- Job: the side arm of a climbing flipper on a small tracked robot. It turns with a cross shaft and carries the belt's tip wheel.
- Datum: shaft axis at x = 0; z runs outward from the robot's middle.
- Shaft: 15 mm round with a square 12.44 mm over flats, z = 198 to 212.8, and an M10 thread in its end. Its bearing's inner ring ends at z = 198, inside a 29 mm well that is open from z = 203.
- Belt: outer edge at z = 210.
- Tip axle: 8 mm, nominally at x = 200.5. It must slide 7 mm in and 2 mm out, with a flange on the inner face at z = 211. A 1.5 mm cam of 13 mm radius, 2 mm off centre, bears on a 3 mm pin.
- Belt guide: three 2.9 mm screws at (86, ±22) and (160, 0).
- Loads: 48 N m from the shaft; 100 N sideways at the tip.
- Keep within z = 225. Mud and stones. 400 a year.

The plate has to be stiff sideways yet light, because it hangs outside everything else. I mill it from 7075-T6, 7.5 mm deep, and pocket the inner side to leave a 1.5 mm skin, a 3.5 mm rim, a tapering spine and a cross rib. The smooth skin faces the stones.

A boss reaches inward to z = 198. Its 19 mm nose meets the bearing's inner ring, and its 26 mm body clears the 29 mm well. The square socket is 12.5 mm, so it slides on with 0.06 mm of play and takes the 48 N m. The M10 screw only keeps the plate on, with its head sunk in a 19 mm recess.

Round the tip the plate is only 4 mm thick, which seats the cam below the outer face. The slot lets the axle travel from x = 193.5 to 202.5. The cam's pin stands at x = 186.1, where the cam touches it with the axle at its nominal place. Sideways deflection under 100 N is estimated at 3.5 mm and is still to be tested.

CAD program (OpenSCAD, mm):

```openscad
// Flipper plate.

$fn = 192;
eps = 0.01;

CLEARANCE_3 = 3.4;
PRESS = 0.02;
SQUARE_Y = 198;
FLIPPER_L = 200.5;
FLIPPER_PLATE_Y = [211, 215];
SHAFT_FLATS = 12.5;
SHAFT_D = 15;
// the plate stands out to its face, but for the cam's seat round the tip
PLATE_R = [38, 17];
PLATE_FACE = 218.5;
PLATE_TIP = 24;
// the ribs on its inner face
PLATE_SKIN = 1.5;
PLATE_RIM = 3.5;
PLATE_SPINE = [20, 4];
PLATE_NAVE = 18;
GUIDE_SPOTS = [[86, -22], [86, 22], [160, 0]];
TIP_TRAVEL = [-7, 2];
CAM_R = 13;
CAM_THROW = 2;
DOWEL_D = 3;
CAM_PIN_X = FLIPPER_L - sqrt(pow(CAM_R + DOWEL_D / 2, 2) - pow(CAM_THROW, 2));

inner = FLIPPER_PLATE_Y[0];
outer = FLIPPER_PLATE_Y[1];
root = PLATE_R[0];
tip = PLATE_R[1];
cross = GUIDE_SPOTS[0][0];
end = GUIDE_SPOTS[2][0] - 6;
edge = 1;  // chamfer round the face

// A round bar or hole at each spot, from z0 up to z1.
module drill(spots, d, z0, z1) {
    for (spot = spots)
        translate([spot[0], spot[1], z0])
            cylinder(d = d, h = z1 - z0);
}

// The outline of a band round two discs [x, radius] on the x axis.
module wrapped(a, b) {
    hull()
        for (disc = [a, b])
            translate([disc[0], 0])
                circle(r = disc[1]);
}

module slot_between(x0, x1, width) {
    wrapped([x0, width / 2], [x1, width / 2]);
}

module pockets() {
    offset(r = 5.2) offset(delta = -5.2)
        difference() {
            intersection() {
                wrapped([0, root - PLATE_RIM], [FLIPPER_L, tip - PLATE_RIM]);
                square([2 * end, 2 * root], center = true);
            }
            circle(r = PLATE_NAVE);
            wrapped([0, PLATE_SPINE[0] / 2], [cross, PLATE_SPINE[1] / 2]);
            slot_between(cross, end, PLATE_SPINE[1]);
            translate([cross, 0])
                square([9, 2 * root], center = true);
        }
}

module blank() {
    translate([0, 0, inner])
        hull() {
            linear_extrude(PLATE_FACE - inner - edge)
                wrapped([0, root], [FLIPPER_L, tip]);
            linear_extrude(PLATE_FACE - inner)
                wrapped([0, root - edge], [FLIPPER_L, tip - edge]);
        }
}

// The cam's seat, with the chamfer of its rim.
module seat() {
    r = 2 * PLATE_TIP;
    translate([FLIPPER_L + PLATE_TIP, 0, 0]) {
        translate([0, 0, outer])
            cylinder(r = r, h = PLATE_FACE - outer + eps);
        translate([0, 0, PLATE_FACE - edge])
            cylinder(r1 = r, r2 = r + edge + eps, h = edge + eps);
    }
}

module shaft_hole() {
    translate([0, 0, SQUARE_Y - eps])
        linear_extrude(PLATE_FACE - SQUARE_Y + 2 * eps)
            intersection() {
                circle(r = SHAFT_D / 2 + 0.1);
                square(SHAFT_FLATS, center = true);
            }
}

difference() {
    union() {
        blank();
        drill([[0, 0]], 26, SQUARE_Y + 1, inner + eps);
        drill([[0, 0]], 19, SQUARE_Y, SQUARE_Y + 1 + eps);
    }
    seat();
    translate([0, 0, inner - eps])
        linear_extrude(PLATE_FACE - PLATE_SKIN - inner + eps)
            pockets();
    shaft_hole();
    drill([[0, 0]], 19, outer - 2, PLATE_FACE + eps);
    translate([0, 0, inner - eps])
        linear_extrude(outer - inner + 2 * eps)
            slot_between(FLIPPER_L + TIP_TRAVEL[0], FLIPPER_L + TIP_TRAVEL[1], 8.05);
    drill([[CAM_PIN_X, 0]], DOWEL_D - PRESS, inner - eps, outer + eps);
    drill(GUIDE_SPOTS, CLEARANCE_3, inner - eps, outer + eps);
    drill(GUIDE_SPOTS, 6.2, outer, PLATE_FACE + eps);
}
```
